A fuse's striker is fired by current that bypasses the main element, and this part brings that current along the fuse. It starts on the side of a brass sleeve, 5 mm across and on the axis, with 12 mm of length free for a weld. It ends on a flat copper ring 358.4 mm from its start; the ring has a 16 mm hole and is about 30 mm across at its widest. Between them is a ceramic bore of 16.5 mm, later filled with sand.

The resistance should be 7 to 8 ohms, so that the part takes only about 0.3 A in service. On firing, it must outlast a 0.5 mm stainless wire in series with it. It is welded to the sleeve first, then drawn through the bore, where it must bear up to 220 °C. Annual quantity is 30,000.

Seven ohms in 358 mm means a resistance alloy and more length than a straight run offers. Nichrome 0.6 mm thick has 0.283 mm² against the stainless wire's 0.196 mm², so it should melt later. About 1.9 m of it gives 1.1 × 1.9/0.283 = 7.4 ohms.

That length is coiled into 73 turns at a 4.5 mm pitch. The coil is 8.6 mm across, so it draws easily through the 16.5 mm bore, and sand fills the 3.9 mm gaps between turns. It sits 1.4 mm off the bore's axis, because its first lead runs along the sleeve's side, and still clears the ceramic by about 2.5 mm.

The first lead is straight, with 12 mm to weld. The far lead also starts straight, to pass the bore and hole, and is then bent over at a 1 mm radius to lie on the ring.

The part in CadQuery (millimetres):

```python
"""Feed wire. An open coil in the ceramic bore. Once fitted, its end is bent down onto the copper ring."""

from math import atan2, pi, radians, sin, tan
import cadquery as cq

CONTACT_L = 33
BODY_L = 442
CAP_T = 1
NOSE_R = 5
NOSE_ANGLE = 70
CORE_L = 426
SHELL_T = 0.5
TAB_T = 0.8
PIN_T = 0.7
PIN_SUNK = 0.5
HOUSING_T = 0.5
SPRING_L = 72
SEAT_L = 7.5
WASHER_T = 1
BUSH_L = 15
BUSH_SOCKET_L = 6
RELEASE_L = 30
FEED_D, WIRE_BEND_R, WIRE_LAP = 0.6, 1, 12
COIL_R, COIL_PITCH, COIL_TURNS = 4, 4.5, 73  # 7.4 ohms, which spare the stainless wire until the main element opens
NOSE_L = NOSE_R * sin(radians(NOSE_ANGLE))
LID_AT = BODY_L / 2 + CONTACT_L - NOSE_L + NOSE_R - CAP_T
SHELL_AT = CORE_L / 2 + SHELL_T
PIN_AT = LID_AT - PIN_SUNK
SEAT_AT = PIN_AT - PIN_T - SEAT_L
SPRING_AT = SEAT_AT - SPRING_L
BUSH_AT = SPRING_AT - WASHER_T - HOUSING_T
RELEASE_AT = BUSH_AT - BUSH_L + BUSH_SOCKET_L - RELEASE_L
FEED_AT = RELEASE_AT + WIRE_LAP
COIL_L = COIL_TURNS * COIL_PITCH
FEED_L = FEED_AT + SHELL_AT + TAB_T + FEED_D / 2
FEED_LEAD = (FEED_L - COIL_L) / 2


def round_wire(path, start, direction, coiled=False):
    plane = cq.Plane(origin=start, xDir=(1, 0, 0), normal=direction)
    return cq.Workplane(plane).circle(FEED_D / 2).sweep(path, isFrenet=coiled)


fitted = True

side, coil = WIRE_BEND_R, cq.Wire.makeHelix(COIL_PITCH, COIL_PITCH, COIL_R)
slope = cq.Vector(0, 2 * pi * COIL_R, COIL_PITCH)
rise = side / tan(atan2(2 * pi * COIL_R, COIL_PITCH) / 2)
start = (
    cq.Workplane("YZ")
    .lineTo(0, FEED_LEAD - rise)
    .tangentArcPoint((side, FEED_LEAD), relative=False)
    .wire()
    .val()
)

coil_end = cq.Vector(0, side, FEED_LEAD + COIL_L)
out = cq.Vector(0, 2 * side, FEED_LEAD + COIL_L + rise)
knee = cq.Vector(0, 2 * side, FEED_L)
end = [cq.Edge.makeTangentArc(coil_end, slope, out)]
if fitted:
    bend_start = knee - cq.Vector(0, 0, WIRE_BEND_R)
    bend_end = knee + cq.Vector(WIRE_BEND_R, 0, 0)
    end += [
        cq.Edge.makeLine(out, bend_start),
        cq.Edge.makeTangentArc(bend_start, cq.Vector(0, 0, 1), bend_end),
        cq.Edge.makeLine(bend_end, knee + cq.Vector(WIRE_LAP, 0, 0)),
    ]
else:
    end.append(cq.Edge.makeLine(out, knee + cq.Vector(0, 0, WIRE_LAP)))

turn = round_wire(coil, (COIL_R, 0, 0), slope, coiled=True).val()
turns = (
    cq.Workplane("XY")
    .pushPoints([(-COIL_R, side, FEED_LEAD + k * COIL_PITCH) for k in range(COIL_TURNS)])
    .eachpoint(lambda loc: turn.moved(loc))
)
feed = (
    round_wire(start, (0, 0, 0), (0, 0, 1))
    .union(turns)
    .union(round_wire(cq.Wire.assembleEdges(end), coil_end, slope))
)

result = feed
```
